- Cover for the brake and encoder on top of an upright motor.
- Datum: the motor shield's top face, inside a rim 142 mm across and 3 mm high. At 90° a cable slot 13 mm wide is open in that face and reaches 66.5 mm from the axis.
- Threads in that face: four M4 on a 132 mm circle, at 55° and every 90° on. Button heads 7.6 mm across.
- Inside: a brake 104 mm across and 34 high; above it a 46 mm circuit board whose screw heads reach 46.6 mm. A 3 mm cable climbs the brake's side.
- The brake gives off about 7.5 W when held open.
- Water jets and dust (IP65); the joint gets liquid sealant. No load beyond handling.
- 400 a year, removed for service.

A deep round shell with no load calls for thin sheet. Spinning needs only a former, which suits 400 a year; a deep-drawing die would not pay, and turning from bar would waste nearly all of it. Aluminium 5052 forms well, conducts the brake's heat and is anodised against damp.

The wall is 1 mm and the outside 120 mm, which leaves 7 mm round the brake for the 3 mm cable. The cap is 62 mm high and clears the board's screws by 14 mm.

The rim fixes the flange at 141 mm. Between the wall's bend and the flange's edge there is a flat ring about 8.5 mm wide, just enough for the 7.6 mm screw heads on their 132 mm circle. The same flat ring takes the sealant. The cable slot runs in under it and leaves only its outer 4 mm on the face, so there the bead must pass outside the slot. The bends are 2 mm at the top and 3 mm at the flange, measured inside.

The model, in build123d:

```python
"""Motor cap."""

from math import cos, hypot, radians, sin, tan
from build123d import *

def R(radius):
    return "round", radius


def polar(radius, angle):
    return radius * cos(radians(angle)), radius * sin(radians(angle))


def circle_of(count, radius, first=0):
    return [polar(radius, first + k * 360 / count) for k in range(count)]


CLEAR = {3: 3.4, 4: 4.5, 5: 5.5, 6: 6.6, 8: 9, 14: 15}
CAP_D = 120
CAP_H = 62
CAP_T = 1
CAP_FLANGE_D = 141
CAP_SCREWS = circle_of(4, 66, 55)  # M4


def corners(points):
    """A closed outline as (point, middle of the arc that leads to it or None), its chamfers and rounds worked in."""
    path = []
    for k, (x, y, *finish) in enumerate(points):
        if not finish:
            path.append(((x, y), None))
            continue
        (kind, size), here = finish[0], Vector(x, y)
        back, on = ((Vector(*points[n % len(points)][:2]) - here).normalized() for n in (k - 1, k + 1))
        half = radians(back.get_angle(on)) / 2
        leg = size if kind == "chamfer" else size / tan(half)
        middle = here + (back + on).normalized() * (size / sin(half) - size)
        path += [(tuple(here + back * leg)[:2], None), (tuple(here + on * leg)[:2], tuple(middle)[:2] if kind == "round" else None)]
    return path


def face_of(path):
    """The face inside a closed outline, looking up."""
    starts = [path[-1][0]] + [point for point, _ in path[:-1]]
    spans = [(a, via, b) for a, (b, via) in zip(starts, path) if hypot(a[0] - b[0], a[1] - b[1]) > 1e-6]
    for way in (1, -1):
        face = Face(Wire([Edge.make_three_point_arc(*span[::way]) if span[1] else Edge.make_line(*span[::2 * way]) for span in spans[::way]]))
        if face.normal_at().Z > 0:
            return face
    return -face


def outline(points, plane=Plane.XY):
    return plane * face_of(corners(points))


def section(profile):
    """The half section of a turned piece."""
    return outline([(d / 2, z, *finish) for d, z, *finish in profile], Plane.XZ)


def spun(inside, thickness):
    """The profile of a spun shell from its inside (diameter, z, bend radius on the inside face; negative where it bends outward).
    It runs outward and downward, in square steps."""
    inner, outer = [], []
    for k, (d, z, bend) in enumerate(inside):
        flat = k in (0, len(inside) - 1) and z == inside[k - 1 if k else 1][1]
        inner.append((d, z, R(abs(bend))) if bend else (d, z))
        outer.append((d + 2 * thickness, z + thickness, R(abs(bend + thickness))) if bend else (d, z + thickness) if flat else (d + 2 * thickness, z))
    return inner + outer[::-1]


CAP_INSIDE = [(0, CAP_H - CAP_T, 0), (CAP_D - 2 * CAP_T, CAP_H - CAP_T, 2), (CAP_D - 2 * CAP_T, 0, -3), (CAP_FLANGE_D, 0, 0)]

with BuildPart() as cap:
    revolve(section(spun(CAP_INSIDE, CAP_T)), Axis.Z)
    with Locations(*CAP_SCREWS):
        Hole(CLEAR[4] / 2)

result = cap.part
```
